Two of these, one turned by half a turn, form a duct 486 mm long that leads outside air through a drone station and carries about 3 kg of cooler; 10,000 a year, in damp air. From the duct's middle on the station floor: M4 nuts lie in the floor at (±200, ±65); 92 mm fans stand inside; a finned sink hangs under the roof with its face 141 mm up, M4 threads at (±115, ±30) and (±104.5, ±12), and takes four 40 x 40 x 4 mm cooling modules at 47 mm pitch from above. A hood is fixed on top by 3.5 mm tapping screws at (±220, ±30), condensate drains at (±122, 0), and a fan lead leaves through a 14 mm grommet at x 140, 26.5 mm up.

The roof has to hold the sink and still let the modules touch it. It therefore has windows of 41 x 41 mm, which also locate the modules. The sheet is 1.5 mm thick, so 2.5 mm of each module stands above it.

Galvanised steel suits damp air. The blank is laser cut with all its holes, then bent twice: a 20 mm foot, a 141 mm wall and a half roof.

A whole duct would be a closed-in hat to lower over fans and sink. Split along its middle, it closes round the sink from both sides, and the sink's screws tie the halves together across a 0.3 mm gap. The inside is 104 mm wide and leaves 6 mm beside each fan.

All patterns are symmetrical about the middle except the grommet hole. Half a turn puts that hole at the other fan, so one part serves both sides.

The model, in CadQuery:

```python
"""Tunnel half."""

import cadquery as cq

BODY_LOW = 55
GAP = 0.3  # between the two halves
CLEAR = 4.6
SMALL_PILOT = 2.8
SHEET = 2.5
LIGHT_SHEET = 1.5  # thickness of the duct's sheet
FLOOR_TOP = BODY_LOW + SHEET
TUNNEL_X, TUNNEL_Y, TUNNEL_TOP, TUNNEL_FOOT = 243, 52, 200, 20
TUNNEL_SCREWS = [(x, y) for x in (-200, 200) for y in (-65, 65)]
TEC = 40
TEC_PITCH = 47
TECS = 4
HOT_SCREWS, CLAMP_SCREWS = ([(x, y) for x in (-along, along) for y in (-across, across)] for along, across in ((115, 30), (104.5, 12)))
HOOD_SCREWS = [(x, y) for x in (-220, 220) for y in (-30, 30)]
FAN_LEAD = (140, 84, 14)
DRAIN_D = 9
DRIP_X = 122


def half_hat(half, high, foot, t):
    """The section of half a hat channel, by its inside half width and height and its foot beyond the wall."""
    return (
        cq.Workplane("YZ", origin=(-TUNNEL_X, 0, FLOOR_TOP))
        .moveTo(-GAP / 2, high + t)
        .lineTo(-half + t, high + t)
        .tangentArcPoint((-half - t, high - t), relative=False)
        .lineTo(-half - t, 2 * t)
        .tangentArcPoint((-half - 2 * t, t), relative=False)
        .lineTo(-half - t - foot, t)
        .lineTo(-half - t - foot, 0)
        .lineTo(-half - 2 * t, 0)
        .tangentArcPoint((-half, 2 * t), relative=False)
        .lineTo(-half, high - t)
        .tangentArcPoint((-half + t, high), relative=False)
        .lineTo(-GAP / 2, high)
        .close()
    )


TEC_LOW = TUNNEL_TOP - LIGHT_SHEET


def make_tunnel_half():
    """Two of them lead outside air from vent to vent; the hot sink that they carry ties them together.
    z = 0 is the ground under the station, whose floor lies 57.5 higher, at FLOOR_TOP."""
    tunnel = half_hat(TUNNEL_Y, TEC_LOW - FLOOR_TOP, TUNNEL_FOOT, LIGHT_SHEET).extrude(2 * TUNNEL_X)
    tunnel = tunnel.cut(cq.Workplane("XZ").moveTo(*FAN_LEAD[:2]).circle(FAN_LEAD[2] / 2).extrude(2 * TUNNEL_Y))

    # a nest for each cooling module
    nests = (
        cq.Workplane("XY")
        .rarray(TEC_PITCH, 1, TECS, 1)
        .rect(TEC + 1, TEC + 1)
        .extrude(TUNNEL_TOP)
        .edges("|Z")
        .fillet(0.5)
    )
    tunnel = tunnel.cut(nests)

    for spots, d in ((HOT_SCREWS, 4.5), (CLAMP_SCREWS, 6), (HOOD_SCREWS, SMALL_PILOT), (TUNNEL_SCREWS, CLEAR + 0.4), ([(-DRIP_X, 0), (DRIP_X, 0)], DRAIN_D)):
        tunnel = tunnel.cut(cq.Workplane("XY").pushPoints(spots).circle(d / 2).extrude(TUNNEL_TOP))
    return tunnel


result = make_tunnel_half()
```
